Each joint of a folding pipe crawler pivots on one of these, 100 a year. It is fixed to the rear section, turns in the front one, and houses the joint's spiral spring.

z runs along the pivot from the robot's middle plane. The bearing, 25×32×4, lies at z −1.5 to 2.5. The rear section's lug has a 31 mm recess with its floor at z −19.3, and M2 screws at radius 13.5: 70°, 170°, 265°. A 3 mm stop pin goes in at radius 13.5, at −52° or −13° depending on the joint; a hand can put 12.8 N m on it.

The spring strip is 14 mm wide from z −16.1, and its coil reaches radius 11.1. Its outer end is a radial tang at 120°, out to radius 13.05, pulling with up to 1.6 N m. A 23 mm bush closes the mouth at z −17.6 to −16.2. Wires in a 4.7×1.7 mm sleeve, which lies on the floor of the lug's recess, leave toward 45° on a line that passes 7.05 mm from the axis, on its −45° side. The front housing leaves radius 16.3.

Everything here is round about one axis except a few holes, so it is turned from 6061 bar and then drilled and slotted from the mouth.

The outside is 30.97 mm, a slip fit in the lug. At the other end a 24.99 mm seat enters the bearing, over a 22.5 mm bore that clears the coil by about 0.15 mm; the wall at the seat is 1.2 mm. The shoulder stops 0.1 mm short of the bearing, which leaves the joint a little end play. The mouth opens to 23 mm for the bush.

The tang stands in a 2.2 mm hole at radius 12.1, drilled lengthwise so that it breaks into the bore. The strip then slides in from the mouth, and no fastener is needed.

Both stop-pin positions are reamed in every barrel, 8.4 mm deep, so one piece serves all five joints. They leave as little as 0.5 mm of wall inside and outside, but the pin pushes along the rim, where there is metal. A notch 4.8 mm wide and 1.7 mm deep lets the wires out.

The model, in OpenSCAD:

```openscad
// Barrel.

$fn = 96;
eps = 0.01;

LOW_FOLD = [-61, 89];
HIGH_FOLD = [-100, 50];
LEAD_IN = 0.3;
M2 = 2;
M2_CORE = 1.6;
SHORT_THREAD = 4.3;
TAP_RUN = 0.35;
// a stop pin's hole is reamed so much under size; the drill before the reamer is about so much smaller, and goes so much deeper
PIN_FIT = 0.02;
REAM_STOCK = 0.2;
REAM_RUN = 0.6;
COLLAR_Z = -1.5;
BARREL_D = 31;
BARREL_BORE = 22.5;
END_FLOAT = 0.1;
LUG_Z = -21.7;
LUG_T = 3;
LUG_RECESS = 0.6;
BARREL_Z = LUG_Z + LUG_T - LUG_RECESS;
FLANGE_R = 13.5;
FLANGE_SCREWS = [70, 170, 265];
STOP_PIN = 3;
STOP_DEPTH = 8.4;
STOP_LOW = -52;
STOP_HIGH = STOP_LOW + LOW_FOLD[0] - HIGH_FOLD[0];
PIVOT_D = 23;
PIVOT_Z = -17.6;
PIVOT_T = 1.4;
STRIP_W = 14;
SPRING_Z = -16.1;
TANG_HOLE = 2.2;
TANG_HOLE_R = 12.1;
TANG_AT = 120;
JOINT_BEARING = [25, 32, 4];
SLIP = 0.03;
LANE = 7.05;  // distance from the axle where the middle wire enters and leaves a joint
WIRE_OUT = 45;
WIRE_NOTCH = 4.8;
BOOT = [4.7, 1.7];

function polar(r, angle) = [r * cos(angle), r * sin(angle)];

FLANGE_HOLES = [for (a = FLANGE_SCREWS) polar(FLANGE_R, a)];
STOP_HOLES = [for (a = [STOP_LOW, STOP_HIGH]) polar(FLANGE_R, a)];

// Holes from level z up.
module bore(points, d, z, depth) {
    for (p = points)
        translate([p[0], p[1], z - eps])
            cylinder(d = d, h = depth + eps);
}

// Blind tapped holes: the thread to that depth, and the drill a little further.
module tapped(points, z, depth, d = M2, core = M2_CORE) {
    bore(points, d, z, depth);
    bore(points, core, z, depth + TAP_RUN * d);
}

// Blind holes for pins; the drill goes a little further than the reamer.
module reamed(points, d, z, depth) {
    bore(points, d, z, depth);
    bore(points, round((d - REAM_STOCK) * 10) / 10, z, depth + REAM_RUN);
}

// The straight way of the wires from the barrel into the housing behind it.
module wire_slot(width, start = 4, end = 36) {
    rotate(WIRE_OUT)
        translate([start, -LANE - width / 2])
            square([end - start, width]);
}

BARREL_R = (BARREL_D - SLIP) / 2;
BARREL_SEAT = (JOINT_BEARING[0] - SLIP / 3) / 2;
BARREL_END = COLLAR_Z + JOINT_BEARING[2];
BARREL_SHOULDER = COLLAR_Z - END_FLOAT;
BARREL_STEP = COLLAR_Z - 0.3;
PIVOT_END = PIVOT_Z + PIVOT_T;
BARREL_PROFILE = [
    [BARREL_SEAT - LEAD_IN, BARREL_END],
    [BARREL_SEAT, BARREL_END - LEAD_IN],
    [BARREL_SEAT, BARREL_SHOULDER],
    [BARREL_SEAT + 0.9, BARREL_SHOULDER],
    [BARREL_SEAT + 0.9, BARREL_STEP],
    [BARREL_R - LEAD_IN, BARREL_STEP],
    [BARREL_R, BARREL_STEP - LEAD_IN],
    [BARREL_R, BARREL_Z + 0.2],
    [BARREL_R - 0.2, BARREL_Z]
];
BARREL_MOUTH = [
    [PIVOT_D / 2 + 0.2, BARREL_Z],
    [PIVOT_D / 2, BARREL_Z + 0.2],
    [PIVOT_D / 2, PIVOT_END],
    [BARREL_BORE / 2, PIVOT_END]
];
TANG_PLACE = polar(TANG_HOLE_R, TANG_AT);
TANG_DEPTH = SPRING_Z + STRIP_W + 0.1 - BARREL_Z;

module barrel() {
    difference() {
        rotate_extrude($fn = 192)
            polygon(concat([[BARREL_BORE / 2, BARREL_END]], BARREL_PROFILE, BARREL_MOUTH));

        translate([0, 0, BARREL_Z - eps])
            linear_extrude(BOOT[1] + eps)
                wire_slot(WIRE_NOTCH);

        bore([TANG_PLACE], TANG_HOLE, BARREL_Z, TANG_DEPTH);  // opens into the bore, and takes the spring's outer tang
        tapped(FLANGE_HOLES, BARREL_Z, SHORT_THREAD);
        reamed(STOP_HOLES, STOP_PIN - PIN_FIT, BARREL_Z, STOP_DEPTH);
    }
}

barrel();
```
